- Joins a cooler's fan ring to the customer's square duct, and hangs the fan unit on the cabinet.
- Measured from the fan axis and the cabinet's front face.
- Duct: 650 square inside; flange holes for M6 at the corners and side middles of a 680 square. Leave at least 60 behind the flange for nuts and a spanner.
- Fan ring: 615 outside diameter, 1.5 sheet, to be welded in.
- Cabinet: four M8 bolts, 286 sideways and 286 up and down, against the front face.
- Load: a fan unit of 35 kg with its centre 115 behind the front face.
- Outdoors, in damp air. 4,000 a year.

The duct is square and the fan round, so the piece is a shallow square box with a round hole in its floor. Back plate, four sides and duct flange are folded from one laser-cut blank of 1.5 mm galvanised steel. That needs no press tool at 4,000 a year, and only the corners are welded. Powder coat follows the welding.

The box is 650 mm square inside. Its sides are 86 mm deep, which leaves 84.5 mm behind the flange for the duct's nuts. The flange is 30 mm wide, with eight 7 mm holes.

The floor's hole is 615.2 mm, 0.1 mm clear of the ring all round, for a close weld. Beside the ring the floor is only about 17 mm wide. The M8 bolts therefore sit in its corners, where there is metal round them, and the folded sides stiffen the narrow parts.

The model, in CadQuery:

```python
"""Outlet frame. Back plate, collar and duct flange, folded from one blank, its corners welded shut; z = 0 lies on the front panel."""

import cadquery as cq

SIDES = (0, 90, 180, 270)
SHEET = 1.5
BEND_R = 1.5
COLLAR, COLLAR_DEPTH, FLANGE, FLANGE_HOLE, FLANGE_HOLE_AT = 650, 86, 30, 7, 340
RING_BORE = 612
RING_R = RING_BORE / 2 + SHEET
CORNER_GAP, FRAME_HOLE, BEND_HALF = 0.5, 2 * RING_R + 0.2, COLLAR / 2 - 2 * BEND_R
FLANGE_L = COLLAR + FLANGE + BEND_R + SHEET - CORNER_GAP
BOLT_AT = 286
BOLT_HOLE = 9

half, outer_r = COLLAR / 2, BEND_R + SHEET
flat = half - BEND_R
middle = half + SHEET / 2

folded = (
    cq.Workplane("YZ")
    .moveTo(flat - 1, 0)
    .lineTo(flat, 0)
    .tangentArcPoint((outer_r, outer_r))
    .lineTo(half + SHEET, COLLAR_DEPTH - outer_r)
    .tangentArcPoint((BEND_R, BEND_R))
    .lineTo(half + outer_r + 1, COLLAR_DEPTH - SHEET)
    .lineTo(half + outer_r + 1, COLLAR_DEPTH)
    .lineTo(half + outer_r, COLLAR_DEPTH)
    .tangentArcPoint((-outer_r, -outer_r))
    .lineTo(half, outer_r)
    .tangentArcPoint((-BEND_R, -BEND_R))
    .lineTo(flat - 1, SHEET)
    .close()
    .extrude(BEND_HALF, both=True)
)
wall = (
    cq.Workplane("XY")
    .box(COLLAR - CORNER_GAP, SHEET, COLLAR_DEPTH - 2 * outer_r)
    .translate((0, middle, COLLAR_DEPTH / 2))
)
flange = (  # runs through one corner and butts at the other
    cq.Workplane("XY", origin=(0, 0, COLLAR_DEPTH - SHEET))
    .moveTo(half + FLANGE - FLANGE_L / 2, half + (FLANGE + outer_r) / 2)
    .rect(FLANGE_L, FLANGE - outer_r)
    .pushPoints([(0, FLANGE_HOLE_AT), (FLANGE_HOLE_AT, FLANGE_HOLE_AT)])
    .circle(FLANGE_HOLE / 2)
    .extrude(SHEET)
)
side = folded.union(wall).union(flange)

p = (
    cq.Workplane("XY")
    .rect(2 * flat, 2 * BEND_HALF)
    .extrude(SHEET)
    .union(cq.Workplane("XY").rect(2 * BEND_HALF, 2 * flat).extrude(SHEET))
    .faces(">Z")
    .workplane(origin=(0, 0, 0))
    .hole(FRAME_HOLE)
    .rarray(2 * BOLT_AT, 2 * BOLT_AT, 2, 2)
    .hole(BOLT_HOLE)
)
for angle in SIDES:
    p = p.union(side.rotate((0, 0, 0), (0, 0, 1), angle))

result = p
```
